Two of these twisted scoops drive a small vertical axis wind turbine, which must start in 3 m/s of wind from any side and show it 0.67 m² within a 600 mm circle; 3,000 are needed a year. Five arms, 300 mm apart and each turned 42.7° anticlockwise (from above) from the one below, hold the scoop on flat pads with 3 mm rubber cushions squeezed to 2.6 mm, and M6 screws in 9.5 mm bushes; from the rotor axis at each arm's mid-height, with x along the arm, the pads' centres are (250.5, -14.2) mm, facing -17°, and (-50.9, -23.3) mm, facing 171°, tilted up 8.6° and 4.4°. It is fitted from above past the finished arms, whose hubs are 80 mm across and whose opposite limb is 27 mm thick at y = 15 mm, and it stands outdoors at -20 to 40 °C, turns at a rated 500 rpm and takes 0.8 kN in a gust.

The pads lie on an even helix, so I keep one section all the way up and twist it 42.7° per 300 mm. A shell like that screws out of a one-sided mould once cured, and winds down over the finished arms in the same way.

It is woven glass in epoxy, five plies vacuum infused to 2.5 mm. In the gust I estimate 195 MPa against the laminate's 300, still to be tested.

The section is two tangent arcs, with inside radii of 122 mm round the shaft and 215 mm out to the tip. The tip reaches 264 mm from the axis, so at 1,275 mm high the pair shows 2 × 0.264 × 1.275 = 0.67 m². Over that height the twist is 181°, which keeps some hollow facing the wind. The inner edge stops about 2 mm short of the opposite limb, so it passes every arm on the way down. The top edge slopes by 7°.

Ten 10 mm holes, drilled square to the shell, leave 0.25 mm round each bush.

The model, in build123d:

```python
"""Blade. Its foot is at z = 0, with Z up the rotor axis. The lowest arm's mid-height is at z = 52, and that arm is turned 7.4 degrees anticlockwise from X.
BLADE_Z and TIER_Z are heights of the blade's foot and of that arm from the floor."""

import math
from build123d import *

BLADE_Z, BLADE_H, BLADE_TWIST = 1192, 1300, 185
BLADE_T = 2.5
BLADE_STATIONS = range(0, BLADE_H + 1, 50)  # heights of its sections
TRIM_H, TRIM_SLOPE = 1275, 7  # the top edge rises from the arms' line to the scoop's back
ROOT_CENTRE, ROOT_R, TIP_R = (67, -42), 122, 215
ROOT_ANGLE, BLEND_ANGLE, TIP_ANGLE = -199, -78, -8
TIERS, TIER_Z, TIER_PITCH, TIER_ANGLE = 5, 1244, 300, -156
TWIST = BLADE_TWIST / BLADE_H  # degrees a millimetre
ARM_OFFSET = 15
LUG_ANGLE = 171
SEAT_RISE = 2.6
BUSH_D = 10
BUSH_L = SEAT_RISE + BLADE_T


def polar(r, angle, z=0):
    return Vector(r * math.cos(math.radians(angle)), r * math.sin(math.radians(angle)), z)


def blade_seat(centre, radius, angle):
    """The middle of a pad's face, Z along the twisted scoop's outward normal."""
    out = polar(1, angle)
    point = Vector(centre) + out * radius
    normal = (out - Vector(0, 0, math.radians(TWIST) * point.cross(out).Z)).normalized()
    return Plane(point - normal * SEAT_RISE, x_dir=polar(1, angle + 90), z_dir=normal).location


def tier(z):
    return Location((0, 0, z), (0, 0, TIER_ANGLE + TWIST * (z - TIER_Z)))


TIP_CENTRE = Vector(ROOT_CENTRE) + polar(ROOT_R - TIP_R, BLEND_ANGLE)
TIP_SEAT = blade_seat(TIP_CENTRE, TIP_R, math.degrees(math.asin((-ARM_OFFSET - TIP_CENTRE.Y) / TIP_R)))
ROOT_SEAT = blade_seat(ROOT_CENTRE, ROOT_R, LUG_ANGLE)
TIER_PLACES = [tier(TIER_Z + k * TIER_PITCH) for k in range(TIERS)]
BLADE_TOP = Pos(0, 0, TRIM_H) * Rot(0, 0, TWIST * TRIM_H) * Rot(-TRIM_SLOPE, 0, 0)
BLADE_HOLES = [tier(BLADE_Z).inverse() * place * seat * Pos(0, 0, BUSH_L) for place in TIER_PLACES for seat in (TIP_SEAT, ROOT_SEAT)]


def scoop_line():
    """The middle of the scoop's wall, from root to tip."""
    with BuildLine() as line:
        CenterArc(ROOT_CENTRE, ROOT_R + BLADE_T / 2, ROOT_ANGLE, BLEND_ANGLE - ROOT_ANGLE)
        CenterArc(TIP_CENTRE, TIP_R + BLADE_T / 2, BLEND_ANGLE, TIP_ANGLE - BLEND_ANGLE)
    return line.wire()


def blade_moulding():
    """A shell of five plies of woven glass in epoxy, with rounded edges. Its section and twist are even, so it screws out of its mould."""
    line = scoop_line()
    with BuildSketch() as section:
        SlotArc(line, BLADE_T)
    with BuildPart() as part:
        loft([Pos(0, 0, z) * Rot(0, 0, TWIST * z) * section.face() for z in BLADE_STATIONS])
        split(bisect_by=Plane(BLADE_TOP), keep=Keep.BOTTOM)
    return part.part


moulding = blade_moulding()
with BuildPart() as part:
    add(moulding)
    with Locations(*BLADE_HOLES):
        Hole(BUSH_D / 2, BUSH_L)

result = part.part
```
